Each slide of our gantry has to tell an inductive switch that it is near its end. Please design the target that the slide carries.

Datum: midpoint between two M3 threads in the slide's flat side, 30 mm apart along the travel. The beam below is flush with that side. On three of the four slides a grease nipple, 7 mm across flats and 3 mm high, stands in that side, 9 mm below the datum. The switch lies on the beam's side, its centre 44 mm below the datum. It is 12 mm high and 6 mm thick, with a 5 mm sensing spot on its outer face, centred 5 mm from the nose that looks at the slide. Its two M3 cap screws sit 20 and 34 mm from the nose, and their heads, 5.5 mm across, stand 3 mm proud of that face. The slide runs on 5.5 mm past the trip point before it meets its stop. The switch detects mild steel at up to 3 mm, other metals less far. The switch can be shifted along the beam to set the trip point.

The bench is 54 mm below the datum. There is no load but the target's own weight, at 50 mm/s, in a dry room. 1,200 a year.

The switch sees mild steel at its full range, so the flag is 1 mm DC01, laser cut, bent and blackened.

Slide and beam are flush, but the switch stands 6 mm out. The leg is therefore joggled outward by two bends until its inner face is 7.5 mm from the slide's side. It passes over the switch's nose with a 1.5 mm gap, half the range, which leaves room for error both ways. It would strike the screw heads, which stand 9 mm out, but at the slide's stop its edge is still 6.75 mm short of the first one.

A strip 42 x 10 mm lies against the slide and takes the two screws. The leg hangs from one end of it, 5 mm clear of the grease nipple, and is 12 mm wide, so it covers the 5 mm sensing spot with some to spare. The nipple is set with a flat toward the strip, which leaves 0.5 mm between them. The leg reaches 50 mm below the screws, level with the switch's lower edge and 4 mm clear of the bench.

The bends have a 1 mm inner radius, equal to the sheet. The trip point is set by shifting the switch, so the flag needs no slots, only two 3.4 mm holes. Shift the switch no more than 4 mm toward the slide from the trip point given: at the stop the leg then still covers the whole spot, and clears the first screw head by 2.75 mm.

The part in build123d (millimetres):

```python
"""Home flag. Its strip lies on z = 0 against a carriage's side; its leg is joggled out and passes over the switch"""

from build123d import *

CLEAR = {3: 3.4, 4: 4.5, 5: 5.5, 6: 6.6}
BASE_H = 20
SIDE_HOLES = 30
SIDE_HOLE_Z = 54
SWITCH_W = 12
SWITCH_T = 6
SWITCH_GAP = 1.5
FLAG_T, FLAG_BEND, FLAG_W, FLAG_STRIP, FLAG_END = 1, 1, 12, 10, 6  # FLAG_END: beyond each screw
FLAG_JOG, FLAG_DROP = 16, SIDE_HOLE_Z - (BASE_H - SWITCH_W) / 2  # below its screws
FLAG_HALF, FLAG_OUT = SIDE_HOLES / 2 + FLAG_END, SWITCH_T + SWITCH_GAP
SHEET_CORNER = 2
LOW = (Align.CENTER, Align.CENTER, Align.MIN)


def rounded(corners):
    with BuildSketch(mode=Mode.PRIVATE) as outline:
        Polygon(*[(x, y) for x, y, _ in corners], align=None)
        for x, y, r in corners:
            if r:
                fillet(outline.vertices().sort_by_distance((x, y, 0))[0], r)
    return outline.sketch


def round_off(sheet, *corners):
    """Rounds the corners of a sheet's outline that lie nearest to these points."""
    fillet([sheet.edges().sort_by_distance(corner)[0] for corner in corners], SHEET_CORNER)


outer, knee = FLAG_BEND + FLAG_T, FLAG_T - FLAG_JOG
with BuildPart() as flag:
    with BuildSketch(Plane.YZ.offset(-FLAG_HALF)):
        add(rounded([(0, 0, 0), (0, FLAG_T, 0), (knee, FLAG_T, FLAG_BEND), (knee, FLAG_OUT + FLAG_T, outer), (-FLAG_DROP, FLAG_OUT + FLAG_T, 0),
                     (-FLAG_DROP, FLAG_OUT, 0), (-FLAG_JOG, FLAG_OUT, FLAG_BEND), (-FLAG_JOG, 0, outer)]))
    extrude(amount=FLAG_W)
    Box(2 * FLAG_HALF, FLAG_STRIP, FLAG_T, align=LOW)
    strip = [(FLAG_HALF, FLAG_STRIP / 2), (-FLAG_HALF, FLAG_STRIP / 2), (FLAG_HALF, -FLAG_STRIP / 2), (FLAG_W - FLAG_HALF, -FLAG_STRIP / 2)]
    round_off(flag, *[(x, y, FLAG_T / 2) for x, y in strip], *[(x - FLAG_HALF, -FLAG_DROP, FLAG_OUT + FLAG_T / 2) for x in (0, FLAG_W)])
    with GridLocations(SIDE_HOLES, 0, 2, 1):
        Hole(CLEAR[3] / 2)

result = flag.part
```
